A drone recharges on its dock through two flat contacts under its belly, 48 mm apart. Design the contact.

The dock's sprung pin presses up from below and may land up to 9 mm off centre. It carries 30 A at 50.4 V. The contact passes up through a 5.5 mm hole in a 6 mm insulating block and the 1.5 mm belly skin above it. Over that come an M5 nut, a 1 mm ring terminal and a second M5 nut, each nut 4.7 mm high. Rain and road dirt reach the lower face, which must still make good contact after many landings. 60 a year.

A round head on a threaded stem is a plain turned part, and brass C360 cuts cleanly and conducts well. Gold plating keeps the face from tarnishing in the wet.

The head is 22 mm across, so a pin 9 mm off centre still lands 2 mm inside the edge. Two heads 48 mm apart leave 26 mm of insulation between them. At 3 mm thick the head bears flat on the block.

The stem is M5 and 20 mm long. Block, skin, nuts and terminal stack to 6 + 1.5 + 4.7 + 1 + 4.7 = 17.9 mm, which leaves 2.1 mm of thread showing. The thread covers the upper 13 mm, so it starts just below the first nut, and the stem is plain where it passes the block. At 30 A through 14.2 mm² the stem carries 2.1 A/mm², low enough to stay cool.

The part in build123d (millimetres):

```python
"""Charging contact."""

from build123d import *

EDGE = 0.5  # lead-in chamfers
CONTACT_HEAD = (22, 3)
CONTACT_L = 20


def spin(profile, mode=Mode.ADD):
    """Revolves an outline of (radius, z) about the z axis."""
    with BuildSketch(Plane.XZ) as section:
        Polygon(*profile, align=None)
    revolve(section.sketch, Axis.Z, mode=mode)


CONTACT_PROFILE = [(2, CONTACT_L), (2.5, CONTACT_L - EDGE), (2.5, 0), (CONTACT_HEAD[0] / 2, 0), (CONTACT_HEAD[0] / 2, -CONTACT_HEAD[1])]

with BuildPart() as contact:
    spin([(0, CONTACT_L), *CONTACT_PROFILE, (0, -CONTACT_HEAD[1])])

result = contact.part
```
